This shaft turns the tool of a picking robot and passes vacuum down to it. Quantity: 12 a year.

Heights are from the platform's middle plane. At the top, a universal joint with a 14 mm bore sits with its lower face at z = 9 and a 4 mm cross pin at z = 16. It brings up to 18 N m, and thrust of up to 1.3 kN down and 1.75 kN up. A 6202 bearing (15 mm bore, inner ring 21.4 mm outside) from z = -9.1 to 1.9 must take that thrust. A 6802, also 15 mm bore, sits from -30.5 to -25.5 and must be free to slide.

Two lip seals for a 17 mm shaft lie at -13.5 to -10.5 and -23.5 to -20.5; the air drawn up from the tool leaves between them at z = -17. Below z = -31 a tool holder slides on: bore 12 mm to about -40, then 10 mm to about -49 and 9 mm to -55, with an M5 screw from the side at -46. Assembly is from above, through the seals. Up to 300 rpm, dusty air.

Seal lips with dust under them wear a soft shaft, so I choose stainless 420 and induction harden the 17 mm journal. The journal and both bearing seats are ground; the rest is turned.

A 20 mm collar under the upper bearing takes the upward pull and touches only the inner ring. A circlip above takes the push: 1,300 N on the 14.3 mm groove's 16 mm² is 81 MPa. The lower seat is ground slightly under 15 mm, so its bearing can slide. A cone from there up to the journal leads it through the lips.

The 14 mm stub carries 18 N m at about 34 MPa, before the pin hole's effect.

Air comes up a 4 mm bore from the lower end and leaves by a 3 mm cross hole, countersunk so that a lip passes it unharmed.

The nose steps from 12 to 9 mm. It has a small flat for the holder's screw and a groove near the end for an O-ring.

The part in build123d (millimetres):

```python
"""Spindle."""

import math
from functools import cache
from types import SimpleNamespace
from build123d import *

JOINT_BORE = 14
JOINT_L = 30
JOINT_PIN_AT = 23
CROSS_PIN_D = 4
STUB_D, STUB_L = JOINT_BORE - 0.03, 14.5
LOWER_JOINT_H = 39
PLATFORM_T = 13
BODY_H = 24
BODY_TOP, BODY_BOTTOM = PLATFORM_T / 2, -PLATFORM_T / 2 - BODY_H
BEARING_BORE, FLOAT, SPINDLE_COLLAR_D, SPINDLE_COLLAR_T = 15, 0.5, 20, 1.2
LOCATING = SimpleNamespace(d=35, w=11, ring=21.4)  # 6202: it bears 1.9 kN of thrust, more than the drives can put along the shaft
FLOATING = SimpleNamespace(d=24, w=5, ring=17.9)  # 6802, free to slide on the spindle
SHAFT_CLIP = SimpleNamespace(root=14.3, slot=1.1, t=1, back=2.2, lug=3.6, lug_w=3.4, gap=3.3, hole=1.7)  # DIN 471, 15 x 1
BORE_CLIP = SimpleNamespace(root=37, slot=1.6, edge=3, t=1.5, back=3.4, lug=5.4, gap=6.8, hole=2.5)  # DIN 472, 35 x 1.5
JOURNAL_D = 17
PORT_Z = -17
FEED_L = 7
FEED_HOLE = 3
SEAL_W = 3
NOSE_D, NOSE_STEP, TIP_D, NOSE_END, NOSE_SEAL_Z, AIR_BORE = 12, -40, 9, -55, -52.5, 4
FLAT_R, FLAT_W, SEAL_GROOVE = 4, 6, 2.5  # the stem screw's flat; the seal groove's root is so much smaller than its land, on the diameter
STEM_SCREW_Z = -46
ON = (Align.CENTER, Align.CENTER, Align.MIN)
X, Y, Z = Vector(1, 0, 0), Vector(0, 1, 0), Vector(0, 0, 1)


def facing(at, way):
    """A place at a point, with its z along a direction."""
    return Plane(Vector(at), z_dir=Vector(way)).location


def half_section(points):
    """The sketch of a turned piece from (r, z) points; (r, z, R) reaches its point by an arc, anticlockwise if R is positive."""
    with BuildSketch(Plane.XZ) as section:
        with BuildLine():
            for a, b in zip(points, [*points[1:], points[0][:2]]):
                RadiusArc(a[:2], b[:2], -b[2]) if len(b) > 2 else Line(a[:2], b)
        make_face()
    return section.sketch


def drill_point(d):
    return d / 2 / math.tan(math.radians(59))


@cache
def drilled(d, depth):
    """The room that a twist drill leaves, down from z = 0."""
    with BuildPart() as room:
        revolve(half_section([(0, 0), (0, -depth - drill_point(d)), (d / 2, -depth), (d / 2, 0)]), Axis.Z)
    return room.part


def ring(outside, inside, z0, z1):
    """The half section of a plain ring."""
    return half_section([(inside / 2, z0), (outside / 2, z0), (outside / 2, z1), (inside / 2, z1)])


CLIP_Z = BODY_TOP - BORE_CLIP.edge - BORE_CLIP.slot
UPPER_SEAT, LOWER_SEAT = CLIP_Z - LOCATING.w, BODY_BOTTOM + FLOATING.w  # the upper bearing's lower face, and the lower bearing's upper face
SHAFT_GROOVE, BORE_GROOVE = [(clip.root, CLIP_Z, CLIP_Z + clip.slot) for clip in (SHAFT_CLIP, BORE_CLIP)]  # root, from, to
SEAL_SEATS = (PORT_Z + FEED_L / 2, PORT_Z - FEED_L / 2)
SPINDLE_SHOULDER, SPINDLE_PIN_Z = LOWER_JOINT_H - JOINT_L, LOWER_JOINT_H - JOINT_PIN_AT
SEAT_R, FLOAT_R = BEARING_BORE / 2 + 0.003, BEARING_BORE / 2 - 0.006  # k5 and g6
NOSE_R, TIP_R, STEM_TOP = NOSE_D / 2 - 0.015, TIP_D / 2 - 0.025, BODY_BOTTOM - FLOAT
JOURNAL_TOP, JOURNAL_END, SPINDLE_TOP = UPPER_SEAT - SPINDLE_COLLAR_T, SEAL_SEATS[1] - SEAL_W, SPINDLE_SHOULDER + STUB_L
SPINDLE_NOSE = [(0, NOSE_END), (TIP_R - 0.3, NOSE_END), (TIP_R, NOSE_END + 0.3), (TIP_R, NOSE_STEP - 1.5), (NOSE_R, NOSE_STEP), (NOSE_R, STEM_TOP), (FLOAT_R - 0.3, STEM_TOP)]
SPINDLE_JOURNAL = [(FLOAT_R, STEM_TOP + 0.3), (FLOAT_R, LOWER_SEAT + FLOAT), (JOURNAL_D / 2, JOURNAL_END), (JOURNAL_D / 2, JOURNAL_TOP)]  # its cone leads it through the lips
SPINDLE_COLLAR = [(SPINDLE_COLLAR_D / 2, JOURNAL_TOP), (SPINDLE_COLLAR_D / 2, UPPER_SEAT)]
SPINDLE_SEAT = [(SEAT_R, UPPER_SEAT), (SEAT_R, SPINDLE_SHOULDER - 0.2)]
SPINDLE_STUB = [(SEAT_R - 0.2, SPINDLE_SHOULDER), (STUB_D / 2, SPINDLE_SHOULDER), (STUB_D / 2, SPINDLE_TOP - 0.5), (STUB_D / 2 - 0.5, SPINDLE_TOP), (0, SPINDLE_TOP)]
NOSE_GROOVE, AIR_BORE_L, FEED_SINK = (TIP_D - SEAL_GROOVE, NOSE_SEAL_Z - 1, NOSE_SEAL_Z + 1), PORT_Z + 2 - NOSE_END, FEED_HOLE + 1

with BuildPart() as spindle:
    revolve(half_section(SPINDLE_NOSE + SPINDLE_JOURNAL + SPINDLE_COLLAR + SPINDLE_SEAT + SPINDLE_STUB), Axis.Z)
    for root, z0, z1 in (SHAFT_GROOVE, NOSE_GROOVE):
        revolve(ring(JOURNAL_D, root, z0, z1), Axis.Z, mode=Mode.SUBTRACT)
    with Locations(facing((0, 0, NOSE_END), -Z)):
        add(drilled(AIR_BORE, AIR_BORE_L), mode=Mode.SUBTRACT)
    with Locations(facing((0, JOURNAL_D / 2, PORT_Z), Y)):
        CounterSinkHole(FEED_HOLE / 2, FEED_SINK / 2, JOURNAL_D / 2, 90)  # the upper lip passes its edge unharmed
    with Locations(facing((0, 0, SPINDLE_PIN_Z), Y)):
        Hole(CROSS_PIN_D / 2)
    with Locations(facing((FLAT_R, 0, STEM_SCREW_Z), X)):
        Cylinder(FLAT_W / 2, TIP_D, align=ON, mode=Mode.SUBTRACT)

result = spindle.part
```
